The camera board of our robot car needs a frame that tilts with it. Datum: the board's centre on its lens face, u up, y across.

The board is 48.6 (u) × 27.6 and lies behind the frame, with M2 holes at u ±22.2, y ±11.6. Its USB socket opens upward and ends at u = 26.3; a plug's moulding must pass above your part. Its lens face carries parts almost everywhere, including the lens; only a 4.8 mm square at each corner is free to bear on. Two side plates, 3 mm thick, stand behind the frame at y ±19. Each has tabs 9.6 wide and 3 deep at u ±17.6, and a captive M3 nut at u = 0 for a screw from the front.

Fixed screws limit the width to 24 either side of the centre. The tilt servo can put 0.18 N m through one side plate. It's an indoor product that children assemble, 8,000 a year.

Only the board's corners can be touched, so the frame is a ring with four inward ears. I cut it by laser from 3 mm acrylic, as deep as the side plates' tabs, so they end flush in front.

The opening is 49 × 27.8 mm, just over the board's size, and clears every part on the lens face. A 4.7 mm ear stays in each corner with a 2.2 mm hole for the board's screw.

The outline is 52.6 × 45 mm, its top level with the USB socket. Its side rails are 8.6 mm wide because they hold the slots, 9.9 × 3.3 mm, and a 3.2 mm screw hole midway. The servo's torque pulls at that screw and presses on one end of the rail, with 180 / 26.3 = 7 N. At 22.5 mm from the centre, the rails stay 1.5 mm inside the width allowed.

Only 1.8 mm remains above and below the opening, 1.85 mm outside the slots and 1.3 mm beside the ears' holes. Those are the fragile places.

The part in FreeCAD (millimetres):

```python
"""Camera frame."""

import FreeCAD as App
import Part
from FreeCAD import Vector

SIDES = (-1, 1)
SHEET = 3
SLOT_PLAY = 0.3  # outlasts the sheet's thickness and the cut
TAB_W = 9.6
M3_CLEAR, M2_CLEAR = 3.2, 2.2
CORNER_R = 2
FRAME_H, FRAME_W, FRAME_WINDOW, FRAME_EAR = 52.6, 45, (49, 27.8), 4.7
SIDE_Y = 19
SIDE_TAB_Z = 17.6
CAMERA_HOLES = [(x * 22.2, y * 11.6) for x in SIDES for y in SIDES]


def plate(w, h, r=0.0, x=0.0, y=0.0):
    box = Part.makeBox(w, h, SHEET, Vector(x - w / 2, y - h / 2, 0))
    if r:
        box = box.makeFillet(r, [e for e in box.Edges if e.BoundBox.ZLength > SHEET / 2])
    return box


def holes(places, d):
    return [Part.makeCylinder(d / 2, SHEET, Vector(x, y, 0)) for x, y in places]


def windows(places, w, h, r=0.0):
    return [plate(w, h, r, x, y) for x, y in places]


opening = plate(*FRAME_WINDOW).cut(
    windows([(x * FRAME_WINDOW[0] / 2, y * FRAME_WINDOW[1] / 2) for x in SIDES for y in SIDES], 2 * FRAME_EAR, 2 * FRAME_EAR, 1.5)
)

frame = plate(FRAME_H, FRAME_W, CORNER_R).cut(
    [opening]
    + holes(CAMERA_HOLES, M2_CLEAR)
    + holes([(0, side * SIDE_Y) for side in SIDES], M3_CLEAR)
    + windows([(x * SIDE_TAB_Z, y * SIDE_Y) for x in SIDES for y in SIDES], TAB_W + SLOT_PLAY, SHEET + SLOT_PLAY)
)

result = frame
Part.show(result)
```
